We need a rail under the top wall of a 400 A plug-in switch box. It holds the upper end of the insulating board that carries the cable terminals.

Count x from the cover's left edge, depth from the board's back face, and height down from the wall.
- Top wall: three 4 mm rivets at x = 55, 135 and 295, 15 mm deep.
- Board: x = 46 to 116, held by two 6.3 mm tapping screws at x = 64 and 100, 26 mm down.
- Tie rod: 4 mm, upright at x = 241, welded to the rail's back; its end is 17.5 mm down.

A fitter hauling on a cable puts 253 N on the rail through the board, square to it; the cable itself stands off to the side, at x = 147. The bottom wall needs the mirror image, past which a lever sweeps from x = 160 to 268, within 14 mm of that wall. One blank should serve both. Indoor use, 400 of each hand a year.

The rail is an angle: a foot riveted to the wall and a web for the board. I laser cut it from 2 mm DC01, bend it once and powder coat it after welding.

The web is 36 mm high, which leaves 7.5 mm of steel beyond the screw holes. These are 5 mm, for the tapping screws to cut their thread. The 253 N bends the web at the fold, over the 110 mm of foot behind the screws: 253 × 25 / (110 × 2² / 6) = 86 MPa on average. The cable's offset adds a twist, which must be tested.

The foot is interrupted from x = 150 to 274, and the web there starts 17 mm from the wall. At the bottom wall this clears the lever by 3 mm. Here it only keeps the blank common, and the tie rod is welded to the web below the gap. The rail runs on to x = 316 to reach the third rivet. Three more 5 mm holes stay unused.

The part in CadQuery (millimetres):

```python
"""Top rail."""

import cadquery as cq

WALL = 2
BASE_SCREW_X = (64, 100)
RAIL_X = (40, 316)
RAIL_W = 36
RAIL_HOLE_Z = 26
RAIL_RIVET_X = (55, 135, 295)
RAIL_RIVET_Y = 15
RAIL_GAP = (150, 274)
RAIL_GAP_H = 17
RAIL_FOOT = 25


def make_bottom_rail():
    # bent sheet: the inner radius is WALL, the outer one 2 * WALL
    rail = (
        cq.Workplane("YZ", origin=(RAIL_X[0], 0, 0))
        .moveTo(RAIL_FOOT, 0)
        .lineTo(2 * WALL, 0)
        .tangentArcPoint((0, 2 * WALL), relative=False)
        .lineTo(0, RAIL_W)
        .lineTo(WALL, RAIL_W)
        .lineTo(WALL, 2 * WALL)
        .tangentArcPoint((2 * WALL, WALL), relative=False)
        .lineTo(RAIL_FOOT, WALL)
        .close()
        .extrude(RAIL_X[1] - RAIL_X[0])
    )

    # at the bottom wall a lever passes between the feet
    gap = cq.Workplane(origin=(RAIL_GAP[0], 0, 0)).box(
        RAIL_GAP[1] - RAIL_GAP[0], RAIL_FOOT, RAIL_GAP_H, centered=False
    )

    screw_holes = (
        cq.Workplane("XZ")
        .pushPoints([(x, RAIL_HOLE_Z) for x in (*BASE_SCREW_X, 142, 178, 214)])  # three stay unused in this unit
        .circle(5 / 2)
        .extrude(-WALL)
    )
    rivet_holes = (
        cq.Workplane("XY")
        .pushPoints([(x, RAIL_RIVET_Y) for x in RAIL_RIVET_X])
        .circle(4.2 / 2)
        .extrude(WALL)
    )
    return rail.cut(gap).cut(screw_holes).cut(rivet_holes)


result = make_bottom_rail().mirror("XY")
```
